- Holds an 8 inch touchscreen over the top plate of a delivery robot, tilted towards a standing guest.
- Datum: upper face of the top plate, at the middle of its four screw holes; y to the rear, mm.
- Top plate: 4 mm aluminium, 3.4 holes at (±48, ±50). Screws come from below, with no access above once the screen is on.
- Screen: 178 x 142. The middle of its back is at (0, 1, 26), and it rises 4° to the rear. Four M4 threads, 100 apart in x and 40 in y.
- Sockets on the screen's back at x ±78 must stay free for plugs.
- Load: taps, and at worst a guest who leans on the glass with 200 N.
- 3,000 a year.

The screen needs a low, sloping table with feet, and a strip bent to a hat gives that in one piece. It is 3 mm S235, laser cut, bent four times, tapped and zinc plated.

The slope comes from two legs of different height, 73 mm apart, so the feet stay flat on the plate. The strip is 120 mm wide: enough for the screen's 100 mm hole spacing, and its edges at x = ±60 leave the sockets at ±78 open.

The screen is screwed on first, through 4.5 mm holes from underneath. After that nothing above can be reached, so the feet are tapped M3 for the screws that come up through the plate. The 3 mm sheet gives them one diameter of thread.

A 200 N lean in the middle bends the top with 200 × 73 / 4 = 3.7 N·m. Its section modulus is 180 mm³, so the stress is 20 MPa.

CAD program (OpenSCAD, mm):

```openscad
// Screen stand, drawn where it sits in the robot: the brief's datum is at (0, SCREEN_Y, TOP_TOP), which is (0, 77, 917).

$fn = 96;

SCREEN_Y = 77;
SCREEN_Z = 959;
SCREEN_TILT = 4;
FLOOR_Z = 37;
FLOOR_T = 6;
SPACER_L = 157;
DECK_T = 4;
RISER_L = 96;
PLATE_T = 4;
POST_L = 270;
MAST_L = 335;
FLOOR_TOP = FLOOR_Z + FLOOR_T;
DECK_Z = FLOOR_TOP + SPACER_L;
DECK_TOP = DECK_Z + DECK_T;
TRAY_Z = DECK_TOP + RISER_L;
TRAY_TOP = TRAY_Z + PLATE_T;
SHELF_Z = TRAY_TOP + POST_L;
SHELF_TOP = SHELF_Z + PLATE_T;
TOP_Z = SHELF_TOP + MAST_L;
TOP_TOP = TOP_Z + PLATE_T;
PANEL = [178, 142, 16];
PANEL_HOLES = [100, 40];
STAND_W = 120;
STAND_L = 70;
STAND_T = 3;
STAND_FOOT = 19;
STAND_HOLES = [96, 100];
CLEAR_M4 = 4.5;  // ISO 273 medium

// The corners of a rectangle.
module grid(dx, dy) {
    for (i = [-1, 1], j = [-1, 1])
        translate([i * dx / 2, j * dy / 2, 0]) children();
}

// The plane of the screen's glass, which rises toward the rear.
module on_glass() {
    translate([0, SCREEN_Y, SCREEN_Z]) rotate([SCREEN_TILT, 0, 0]) children();
}

function heading(a, b) = atan2(b[1] - a[1], b[0] - a[0]);
function normal(angle) = [-sin(angle), cos(angle)];

// The bend at p, on the side at distance d from a middle line with bend radius r.
function bend(p, a, b, d, r) =
    let (
        way = sign(b - a),
        na = normal(a),
        nb = normal(b),
        centre = p + way * r * (na + nb) / (1 + na * nb),
        steps = $fn / 4
    )
    [for (k = [0 : steps]) centre + (d - way * r) * normal(a + (b - a) * k / steps)];

// One side of the sheet, at distance d to the left of its middle line.
function side(line, d, r) =
    let (
        n = len(line) - 1,
        angles = [for (i = [0 : n - 1]) heading(line[i], line[i + 1])]
    )
    concat(
        [line[0] + d * normal(angles[0])],
        [for (i = [1 : n - 1]) each bend(line[i], angles[i - 1], angles[i], d, r)],
        [line[n] + d * normal(angles[n - 1])]
    );

function reversed(points) = [for (i = [len(points) - 1 : -1 : 0]) points[i]];

// Sheet of thickness t along a middle line in YZ, with inside bend radius r.
module bent_strip(line, t, r, width) {
    rotate([90, 0, 90])
        linear_extrude(width, center = true)
            polygon(concat(
                side(line, -t / 2, r + t / 2),
                reversed(side(line, t / 2, r + t / 2))
            ));
}

t = STAND_T;
drop = PANEL[2] + t / 2;  // from the glass to the middle of the sheet
middle = [SCREEN_Y, SCREEN_Z] - drop * normal(SCREEN_TILT);
legs = [for (way = [-1, 1]) SCREEN_Y + way * (STAND_L + t) / 2];
tops = [for (y = legs) [y, middle[1] + (y - middle[0]) * tan(SCREEN_TILT)]];
foot = TOP_TOP + t / 2;

module stand() {
    difference() {
        bent_strip([
            [legs[0] - STAND_FOOT, foot],
            [legs[0], foot],
            tops[0],
            tops[1],
            [legs[1], foot],
            [legs[1] + STAND_FOOT, foot]
        ], t, t, STAND_W);

        // Panel screws
        on_glass()
            translate([0, 0, -PANEL[2]])
                grid(PANEL_HOLES[0], PANEL_HOLES[1])
                    cylinder(d = CLEAR_M4, h = 10, center = true);

        // Foot screws
        translate([0, SCREEN_Y, foot])
            grid(STAND_HOLES[0], STAND_HOLES[1])
                cylinder(r = 1.5, h = 4, center = true);
    }
}

stand();
```
